In the nose of a mobile robot a laser scanner and a depth camera share one carrier. Origin: midway between the two castor housings that it stands on, at their top faces; −y is forward; mm.

The housings have M4 threads at (±80,±13), with nothing between them to rest on. The scanner, 280 g, has a body 62 square, and feet beside it with M4 holes at (±38,−45±22). The depth camera, 90 g, stands ahead of it on M4 holes at (±45,−92), and its front face lies at y=−103. Both are fixed from above by M4 × 8 screws through feet 3 thick. Posts of Ø8 for the covers pass at (±70,−75), and the nose's inner wall is at y=−110. The scanner's beam must stay level over floor joints. 1,500 a year.

Two light units on one flat face call for one sheet. It bridges the housings and reaches forward to y=−103, 7 mm short of the nose's wall.

It is S235, laser-cut and zinc-plated, 4.76 mm thick. That gives the six M4 threads almost seven turns each, so no nuts are needed below. It also makes the free end stiff: only 370 g hangs on it, at most 90 mm ahead of the front screws.

The outline follows the neighbours. Over the housings the plate is 180 mm wide, to take the screws at ±80. Ahead of them it narrows to 108 mm, because the full width would run into the cover posts at ±70; now each clears by 12 mm. The camera's threads still have 7 mm to the edge. Corners are rounded to 5 mm.

The model, in CadQuery:

```python
"""Laser plate. The brief's origin lies at x = 0, y = -445 here; the underside is z = 0."""

import math
import cadquery as cq

LASER_Y = -490
FRONT_CASTORS = [(134, -445), (-134, -445)]
TRAY_T = 4.76  # of the sheets that are tapped for M4


def grid(centre, dx, dy):
    return [(centre[0] + i * dx / 2, centre[1] + j * dy / 2) for i in (1, -1) for j in (1, -1)]


def circle(d, count, start=0, centre=(0, 0)):
    angles = [math.radians(start + 360 * k / count) for k in range(count)]
    return [(centre[0] + d / 2 * math.cos(a), centre[1] + d / 2 * math.sin(a)) for a in angles]


DEPTH_CAMERA_Y, DEPTH_CAMERA, DEPTH_CAMERA_PITCH = -537, (76, 22, 34), 90
LASER_PITCH = (76, 44)
LASER_PLATE_SCREWS = grid((0, FRONT_CASTORS[0][1]), 160, 26)
LASER_SCREWS = grid((0, LASER_Y), *LASER_PITCH)
DEPTH_CAMERA_SCREWS = circle(DEPTH_CAMERA_PITCH, 2, 0, (0, DEPTH_CAMERA_Y))
THREADS = {3: (0.5, 3.4), 4: (0.7, 4.5), 5: (0.8, 5.5), 6: (1, 6.6), 8: (1.25, 9), 10: (1.5, 11)}


def symmetric(half):
    return half + [(-x, y) for x, y in reversed(half)]


y = FRONT_CASTORS[0][1]
result = (
    cq.Workplane("XY")
    .polyline(symmetric([(90, y + 23), (90, y - 23), (54, y - 35), (54, DEPTH_CAMERA_Y - DEPTH_CAMERA[1] / 2)]))
    .close()
    .extrude(TRAY_T)
    .edges("|Z")
    .fillet(5)
    .faces(">Z")
    .workplane(origin=(0, 0, TRAY_T))
    .pushPoints(LASER_PLATE_SCREWS)
    .hole(THREADS[4][1])
    .pushPoints(LASER_SCREWS + DEPTH_CAMERA_SCREWS)
    .hole(4)
)
```
